Background: a gear drive swings a foot carrier about the ankle. One hub is both the carrier's bearing journal and the shaft that the drive turns.

Requirements, measured outward from the outer face of the carrier's plate:
- Welded into a 13 mm hole in the 6.35 mm plate; the weld carries the full torque.
- Runs in a plastic bush with a 14.05 mm bore, from 0.4 to 19.4 mm.
- The drive's face stands at 24.4 mm. Its socket is 12 mm square for 18 mm, then 12.3 mm round to a floor at 20 mm depth.
- An M4 screw, put in from the plate's inner side, pulls the drive on until the hub meets that floor.
- Torque: 26.5 N m rated, 30 N m peak, both ways.
- The drive must come off for service.
- 300 a year.

The torque goes from the drive's square socket to a weld, so the hub is turned from weldable S355 and milled square at one end, and nickel plated only after it is welded in, as nickel would spoil the weld.

The journal is 13.92 mm across for the 14.05 mm bush. The square is 11.95 mm across its flats and begins 1 mm before the drive's face. Milled from the same round, its corners come out rounded and stay clear of the socket's. Counting only an 11.95 mm round with the screw's hole in it, 26.5 N m gives about 80 MPa of shear.

The tip tapers to 8 mm, because the last 2 mm of the socket is round and a full square would jam before it reached the floor. A 4.3 mm hole runs right through for the M4 screw.

At the plate, a 12.95 mm spigot keeps a 1.5 mm land to centre it and is bevelled at 35° beyond, so the weld can fill the plate's whole thickness. The bevel leaves only 0.9 mm of wall round the screw's hole at the plate's inner face, and the weld melts that into the hole, where it would stop the screw. So once the weld is dressed flush, the hole is drilled out to 4.3 mm again, with a long drill from the hub's outer end, where the hole itself guides it. The plating comes after that. The model below shows the hub as it is before welding, and a comment in it names the steps that follow.

The part in CadQuery (millimetres):

```python
"""Drive hub."""

import math
import cadquery as cq

HEAVY = 6.35
SLIP = 0.05
RUN = 0.08
WELD_BEVEL, WELD_LAND = 35, 1.5  # spigots that carry the therapy load are bevelled down to this land, TIG welded right through and dressed flush
RAIL_Y = 139
BALL_W = 18
HUB_D = 14
HUB_SPIGOT = 13
END_PLAY = 0.4  # at each bush's flange
STIRRUP_Y = RAIL_Y - BALL_W / 2 - 1 - END_PLAY
DRIVE_A_Y = 177
SHAFT_TOP = 24
SQUARE = 12
SOCKET_DEPTH = 20
PLUG_NOSE = 4


def square_flats(across, z0, z1):
    """What is milled off a round to leave a square."""
    return cq.Workplane("XY", origin=(0, 0, z0)).circle(across).rect(across, across).extrude(z1 - z0)


def weld_spigot(hole, end):
    """The half section of a spigot from its shoulder on z = 0 to its end: a land that centres it, and the bevel that the weld fills."""
    r = (hole - SLIP) / 2
    return [(r, 0), (r, math.copysign(WELD_LAND, end)), (r - (abs(end) - WELD_LAND) * math.tan(math.radians(WELD_BEVEL)), end)]


HUB_R = (HUB_D - RUN) / 2
HUB_FACE = DRIVE_A_Y - SHAFT_TOP - STIRRUP_Y
HUB_SQUARE, HUB_END = HUB_FACE - 1, HUB_FACE + SOCKET_DEPTH
# As it is before welding. Once the weld is dressed, the screw's hole is drilled out to 4.3 again from the outer end, and then hub and plate are nickel plated
DRIVE_HUB = [
    (2.15, -HEAVY),
    *weld_spigot(HUB_SPIGOT, -HEAVY)[::-1],
    (HUB_R, 0),
    (HUB_R, HUB_END - (HUB_R - PLUG_NOSE)),
    (PLUG_NOSE, HUB_END),
    (2.15, HUB_END),
]

result = (
    cq.Workplane("XZ")
    .polyline(DRIVE_HUB)
    .close()
    .revolve(360, (0, 0), (0, 1))
    .cut(square_flats(SQUARE - SLIP, HUB_SQUARE, HUB_END))
)
```
